An IEC 90L motor of 22 kg hangs, feet up, under a saw head. This part joins its feet to the belt tensioners. Distances are from the shaft's shoulder, back toward the fan, and from the centre line.

- Motor feet: 10 mm holes at 56 and 181, ±70; the feet are 176 wide overall.
- Tensioners: four hollow screws, 16 in diameter, press down on the part at 47 and 174, ±54. An M8 bolt through each pulls the part up against the screw.
- Belts pull upward with 650 N, 40 in front of the shoulder.
- An earth bond with an M5 ring must reach the part from the machine's rear. The same part serves both heads, one being turned by 180 degrees.
- There is room for 15 of thickness above the feet.
- 60 a year.

A flat plate does this, since each tensioner stands only 18 from a foot bolt and the load crosses very little steel. The belts' 650 N, acting ahead of the feet, becomes about 1,150 N at the front pair of foot bolts.

I choose 12 mm S235. It fits the 15 available and gives the M8 bolts a thread of one and a half diameters. The plate is 196 x 176, as wide as the feet, and extends forward past them to take the bond.

Four 9 mm holes, countersunk on top, take M8 screws for the motor. Four M8 threads lie under the tensioners. Two M5 threads for the bond, at 19 and ±77, let the same plate face either way: the one at the machine's rear is used.

The outline is laser-cut, the holes are drilled in a jig, and the plate is painted. A serrated washer under the bond's ring cuts through the paint to the steel.

The part in build123d (millimetres):

```python
"""Motor plate. Its underside, which lies on the feet, is z = 0, and X runs forward from its fan end, 202 behind the shaft's shoulder.

The places along x below are from the middle of the machine, with the shoulder at 474; only those of MOTOR_HOLES are from the shoulder.
"""

from functools import cache
from build123d import *

PLATE_T = 12
JACKS = [(x, y) for x in (300, 427) for y in (-54, 54)]
MOTOR_X = 474
MOTOR_HOLES = [(x, y) for x in (-56, -181) for y in (-70, 70)]
MOTOR_PLATE_X = 272
MOTOR_PLATE_L = 196
MOTOR_PLATE_W = 176
BOND_HOLES = [(455, y) for y in (-77, 77)]
CLEAR = {4: 4.5, 5: 5.5, 6: 6.6, 8: 9, 10: 11, 12: 13.5}
COUNTERSINK = 2.24  # times the thread, ISO 10642


def holes(places, d):
    with Locations(*places):
        Hole(d / 2)


@cache
def make_motor_plate():
    with BuildPart() as piece:
        with BuildSketch():
            RectangleRounded(MOTOR_PLATE_L, MOTOR_PLATE_W, 6, align=(Align.MIN, Align.CENTER))
        extrude(amount=PLATE_T)
        holes([(x - MOTOR_PLATE_X, y) for x, y in JACKS], 8)
        holes([(x - MOTOR_PLATE_X, y) for x, y in BOND_HOLES], 5)
        with Locations(*[(MOTOR_X + x - MOTOR_PLATE_X, y, PLATE_T) for x, y in MOTOR_HOLES]):
            CounterSinkHole(CLEAR[8] / 2, COUNTERSINK * 8 / 2, counter_sink_angle=90)
    return piece.part


result = make_motor_plate()
```
